- Gives a robot's palm grip, mainly when both hands press a 4 kg tote between them.
- Datum: middle of the knuckle line, x toward the thumb, z toward the wrist; mm.
- The palm cover is flat over |x| up to 30 and z 13 to 72. Beyond that it curves or slopes. Toward the wrist it rises to a heel, 13 mm proud of the flat from z 100 on.
- The thumb moves in an opening on the thumb side. Its edges run from (45, 46) to (2.5, 51), then up along x 2.5. In it the thumb's lower bearing stands 9 mm proud of the flat, from z 56 up.
- Two sunk screw heads at (±17.5, 35) should not touch the goods.
- Left and right palms are mirror images; 100 pads a year in all.
- Cardboard dust, some oil from machine parts.

A tote of 4 kg weighs 39 N. With friction of 0.5 on two palms, each has to press with about 39 N, and a broad flat pad spreads that gently over cardboard. But it only does so where the tote's wall reaches it. The pad is 2 mm thick, so a wall that runs on toward the wrist rests on the thumb's bearing or the heel, and misses the pad by 7 to 11 mm. So I ask the designer of the robot's motions to grip the tote from above: fingers pointing down and quite straight, open thumbs in front of the palms and inside the tote, and the rim between z 40 and 50. The rim then ends 6 mm or more short of the thumb's bearing, with 22 mm of room between pad and thumb, and the wall rests on at least 23 mm of the pad's height. Even on straight fingers the tips stay bent by 6° and stand half a millimetre proud of the pad's face. A cardboard wall gives that much over the 85 mm between tips and pad; curled fingers would push the wall off it. The goods have to leave the thumbs free room down to 60 mm below the rim.

I use 2 mm NBR sheet, because it stands oil. The outline fills the flat part of the palm, 58 mm wide from z 17 to 46. On the side away from the thumb it goes on up to z 71. Toward the thumb's opening it steps back and keeps more than a millimetre clear, so the thumb can't catch and peel an edge. Rounded corners help against peeling too.

The sheet has no front or back, so the same piece turned over fits the other hand. The laser cuts it without a tool. It lies over the two screws, which keeps them off the goods, but it has to be peeled off before the palm cover can be opened.

CAD program (OpenSCAD, mm):

```openscad
// Palm pad, drawn flat: x is the brief's x, y is the brief's z, and the thickness lies along z, half on each side of 0.

$fn = 96;

thickness = 2;
corners = [  // [x, y, radius], counterclockwise
    [-29, 17, 4],
    [29, 17, 4],
    [29, 46, 4],
    [0, 50, 6],
    [-2, 71, 3],
    [-29, 71, 8]
];

function unit(v) = v / norm(v);
function xy(c) = [c[0], c[1]];

// Points of the arc of radius r that rounds corner p between its neighbours a and b.
function arc(a, p, b, r) =
    let (
        u = unit(a - p),
        v = unit(b - p),
        angle = acos(u * v),
        centre = p + unit(u + v) * r / sin(angle / 2),
        first = p + u * r / tan(angle / 2) - centre,
        start = atan2(first[1], first[0]),
        turn = sign(u[1] * v[0] - u[0] * v[1]) * (180 - angle),
        steps = ceil($fn * abs(turn) / 360)
    )
    [for (i = [0 : steps])
        centre + r * [cos(start + turn * i / steps), sin(start + turn * i / steps)]];

// An outline through corners [x, y, radius].
module poly(corners) {
    n = len(corners);
    polygon([
        for (i = [0 : n - 1])
            each arc(xy(corners[(i + n - 1) % n]), xy(corners[i]),
                     xy(corners[(i + 1) % n]), corners[i][2])
    ]);
}

linear_extrude(height = thickness, center = true)
    poly(corners);
```
